Please design the lower half of a spinning atomizer disc for a crop-spraying drone. It takes up to 7.5 l/min from a jet, brings it up to speed and throws it off as an even sheet.

Datum: the end of the motor shaft, z up toward the motor.
- Shaft: 5 mm, with a flat 2 mm from the axis that ends at z = 12, fully round above it, and an M3 thread in its end. A screwed cone presses the disc upward from z = -0.2.
- Jet: 4.4 mm wide, straight down, 12.5 mm from the axis. The fixed feed block starts at 7.5 mm radius and z = 13.
- Upper ring: it is joined on top with its flat underside at z = 6.5. A lip of 17.2 mm radius reaches down from it to z = 5.3 and must be centred. Its teeth hang outside a radius of 42 mm.

Speeds run from 6,500 to 14,000 rpm. The liquid may hold solvents and grit. 60,000 are needed a year.

At 7.5 l/min and 6,500 rpm the liquid takes about 0.12 N·m up to the plate's rim, 0.17 N·m by the time it leaves the upper ring at 45 mm, and a smooth plate would let it slip. So 24 radial ribs, 1.3 mm thick at the root, carry it round. They start just outside the ring's lip, which they centre, and leave the middle free for the jet to land. Their tops at z = 6.5 are also where the ring is welded on.

The plate is 2 mm thick and ends at a radius of 38 mm, 4 mm short of the teeth, so the sheet forms before it is split.

The hub rises to z = 12 for a long grip on the shaft, and ends 1 mm below the feed block. Its D-shaped bore narrows from 0.13 mm of play a side at the top to almost none at the bottom. That narrow end centres the disc, and the cone keeps it from sliding off. The narrow end is still 0.01 mm loose a side, but the disc can't ride up: the flat ends at z = 12, and there the hub's top stops against the full round of the shaft. They meet on only about 0.7 mm², so the cone's screw may crush the hub's edge there, but by no more than 0.2 mm: then the cone meets the shaft's end and pushes the disc no further.

PBT-GF30, injection moulded, keeps its size in water, which matters for balance at 14,000 rpm.

The model, in build123d:

```python
"""Spray disc. The lower layer: ribs lead the liquid outward."""

import math
from build123d import *

SUB = Mode.SUBTRACT
PRIVATE = Mode.PRIVATE
Z = Vector(0, 0, 1)


def level(z):
    """Sketch plane (x, y); depths run up."""
    return Plane.XY.offset(z)


def outline(points, r=0):
    """A polygon with round corners; a third number on a point is that corner's own radius."""
    if sum(a[0] * b[1] - b[0] * a[1] for a, b in zip(points, [*points[1:], points[0]])) < 0:
        points = points[::-1]
    with BuildSketch() as sketch:
        Polygon(*[p[:2] for p in points], align=None)
        for p in points:
            if radius := p[2] if len(p) > 2 else r:
                fillet(sketch.vertices().sort_by_distance((*p[:2], 0))[0], radius)
    return sketch.sketch


def slot(a, b, w):
    a, b = Vector(a), Vector(b)
    with BuildSketch() as sketch:
        with Locations((a + b) / 2):
            SlotCenterToCenter((b - a).length, w, rotation=math.degrees(math.atan2((b - a).Y, (b - a).X)))
    return sketch.sketch


def feature(solid, mode):
    if mode != PRIVATE:
        add(solid, mode=mode)
    return solid


def pad(sketch, depth, draft=0, on=Plane.XY, mode=Mode.ADD, both=False):
    """An extrusion that narrows by its draft away from the sketch plane."""
    face = sketch.face()
    solid = Solid.extrude_taper(face, Z * abs(depth), draft) if draft else Solid.extrude(face, Z * abs(depth))
    if both:
        solid = solid.fuse(solid.mirror(Plane.XY))
    elif depth < 0:
        solid = solid.mirror(Plane.XY)
    return feature(on * solid, mode)


def turned(profile, on=Plane.XY, mode=Mode.ADD):
    """A revolve of (radius, height) points about the plane's z."""
    return feature(on * Solid.revolve((Plane.XZ * outline(profile)).face(), 360, Axis.Z), mode)


SMALL_SHAFT = (5, 30)
SMALL_FLAT = 2


def flatted(play):
    """The section of the motor shaft with its flat, with play added all round."""
    with BuildSketch() as section:
        Circle(SMALL_SHAFT[0] / 2 + play)
        with Locations((SMALL_FLAT + play + 2, 0)):
            Rectangle(4, 8, mode=SUB)
    return section.sketch


DISC_R = 45

with BuildPart() as disc:
    turned([(0, -0.2), (DISC_R - 7, -0.2), (DISC_R - 7.1, 1.8), (5.2, 1.8, 1), (4.8, 12), (0, 12)])
    with PolarLocations(0, 24):
        pad(slot((18, 0), (DISC_R - 8.5, 0), 1.3), 4.7, 1, level(1.8))
    pad(flatted(0.13), -12.2, 0.55, level(12), SUB)

result = disc.part
```
